Body of a 50 mm bore air cylinder, 0.69 MPa, 57 mm stroke; 200 a year. Four full-length M6 bolts on a 50 mm square hang it from a frame. A 3 mm pin in the frame, 32.5 off the axis on the valve side, stands 5 proud.

The piston with its cushions is 28 long and needs 3 mm spare at the front. The front cover reaches 30 in, the rear one 14. Each has a 54.8 × 2.5 flange that starts 4 mm in, a seal between 8 and 11, and a slim neck beyond 12. Snap rings, 56.2 × 1.5, hold them.

Two G1/8 valves, on one side, need a flat seat at least 15 wide and open beside the necks. A bracket's two M4 screws sit between them, 67 and 78 from the front. Opposite, two magnetic switches hang on M3 square nuts, 5.5 wide and 1.8 thick, at adjustable heights.

The length adds up from the contents: 30 + 3 + 28 + 57 + 14 = 132 mm. An extrusion suits it, since bolt holes, switch slot and valve boss all run the full length and cost no machining. Aluminium also lets the piston's magnet work the switches. Sawn lengths are bored, ported and honed.

The section is 64 mm across its four bolt lobes. The thinnest wall under pressure, 2.5 mm, is beneath the M4 holes: 0.69 × 25 / 2.5 = 7 MPa. The slot is 6 mm wide with a 3.4 mm mouth, for the square nuts.

Each end has a 55 mm counterbore 6.5 deep for the cover's flange, and a groove for its snap ring. The ports lie 17 mm from the front and 14 from the rear, past the seals. The boss is 19 mm wide with rounded corners; a spot face 0.5 mm deep widens its flat to 16.3 mm for the valve's seal.

CAD program (build123d, mm):

```python
"""Barrel."""

from math import radians, tan
from build123d import *

lead_in = 1  # chamfer where a seal, shaft or thread enters
drill_point = 140
pitch = {3: 0.5, 4: 0.7, 5: 0.8, 6: 1, 10: 1.5, 12: 1.75}
clearance = {3: 3.4, 4: 4.5, 5: 5.5, 6: 6.6}
dowel_l = 10
dowel_slip = 3.03
dowel_depth = dowel_l / 2 + 1
bolt_pitch = 50  # four M6 on a square, as on a compact cylinder of 50 mm bore
bolts = [(i * bolt_pitch / 2, j * bolt_pitch / 2) for i, j in ((1, 1), (-1, 1), (-1, -1), (1, -1))]
cylinder_dowel = (-32.5, 0)
barrel_l, bore = 132, 50
lobe_r, barrel_flat, barrel_round, lobe_blend = 7, 57, 61, 3
rail_w, rail_top, rail_mouth, rail_slot, rail_floor, rail_lip = 10, 34.5, 3.4, 6, 30, 2
boss_w, boss_top = 19, 38  # carries the ports
cover_flange_d, cover_flange_t, cover_sink = 55, 2.5, 4
snap_groove_d = 56.2
snap_groove_w = 1.6
cover_seat = cover_sink + cover_flange_t
port_zs, port_passage = (-17, -118), 3
port_d = 9.728
port_core = 8.8
port_thread = 7
port_drilled = 9.5
port_seat_d, port_seat_depth = 18, 0.5  # spot face for the stud's seal, 15 across or more by ISO 16030
port_x = port_seat_depth - boss_top
bracket_zs, bracket_thread = (-67, -78), 8.5


class Drilled(BasePartObject):
    """A blind hole that ends in the drill's point."""

    def __init__(self, d, depth):
        point = d / 2 / tan(radians(drill_point / 2))
        tool = Solid.make_cylinder(d / 2, depth, -Plane.XY) + Solid.make_cone(d / 2, 0, point, (-Plane.XY).offset(depth))
        super().__init__(tool, mode=Mode.SUBTRACT)


def drilled_for(size, depth):
    """How deep the tap drill goes under a thread."""
    return depth + 2 * pitch[size]


def tapped(size, depth):
    """A blind metric thread at the current places."""
    Hole(size / 2, depth)
    Drilled(size - pitch[size], drilled_for(size, depth))


def half_section(outside, inside=()):
    """A turned piece: steps of (diameter, from, to) along Z, less the steps of its bore."""
    with BuildSketch(Plane.XZ) as section:
        for steps, mode in ((outside, Mode.ADD), (inside, Mode.SUBTRACT)):
            for d, start, end in steps:
                with Locations((0, min(start, end))):
                    Rectangle(d / 2, abs(end - start), align=Align.MIN, mode=mode)
    return section.sketch


def rims(builder, *wanted):
    """The round edges about Z at these (diameter, height)."""
    return [e for e in builder.edges().filter_by(GeomType.CIRCLE) for d, z in wanted if abs(e.radius - d / 2) < 1e-3 and (e.arc_center - Vector(0, 0, z)).length < 1e-3]


def facing(at, outward):
    """A place on a face, with its Z along the face's normal."""
    return Location(Plane(origin=at, z_dir=outward))


BASE = (Align.CENTER, Align.CENTER, Align.MIN)


def lobed_outline():
    """The cylinder's square, with a lobe round each tie bolt."""
    with BuildSketch() as outline:
        Rectangle(barrel_flat, barrel_flat)
        with Locations(*bolts):
            Circle(lobe_r)
        fillet(outline.vertices().filter_by(lambda v: abs(max(abs(v.X), abs(v.Y)) - barrel_flat / 2) < 1e-3), lobe_blend)
        Circle(barrel_round / 2)
        with Locations(*bolts):
            Circle(clearance[6] / 2, mode=Mode.SUBTRACT)
    return outline.sketch


def barrel_section():
    """The extrusion: lobed square, switch rail with its T-slot, and port boss."""
    with BuildSketch() as section:
        add(lobed_outline())
        Rectangle(rail_top, rail_w, align=(Align.MIN, Align.CENTER))
        Rectangle(boss_top, boss_w, align=(Align.MAX, Align.CENTER))
        fillet(section.vertices().group_by(Axis.X)[0], lobe_blend)
        with Locations((rail_floor, 0)):
            Rectangle(rail_top - rail_lip - rail_floor, rail_slot, align=(Align.MIN, Align.CENTER), mode=Mode.SUBTRACT)
            Rectangle(rail_top, rail_mouth, align=(Align.MIN, Align.CENTER), mode=Mode.SUBTRACT)
    return section.sketch


with BuildPart() as barrel:
    extrude(barrel_section(), -barrel_l)
    inside = [(bore, -barrel_l, 0)]
    for end, way in ((0, -1), (-barrel_l, 1)):
        inside += [(cover_flange_d, end, end + way * cover_seat), (snap_groove_d, end + way * (cover_sink - snap_groove_w), end + way * cover_sink)]
    revolve(half_section(inside), Axis.Z, mode=Mode.SUBTRACT)
    chamfer(rims(barrel, (bore, -cover_seat), (bore, cover_seat - barrel_l)), lead_in)
    with Locations(*[facing((port_x, 0, z), (-1, 0, 0)) for z in port_zs]):
        Cylinder(port_seat_d / 2, port_seat_depth, align=BASE, mode=Mode.SUBTRACT)
        Hole(port_d / 2, port_thread)
        Drilled(port_core, port_drilled)
        Hole(port_passage / 2, boss_top)
    with Locations(*[facing((-boss_top, 0, z), (-1, 0, 0)) for z in bracket_zs]):
        tapped(4, bracket_thread)
    with Locations(cylinder_dowel):
        Drilled(dowel_slip, dowel_depth)

result = barrel.part
```
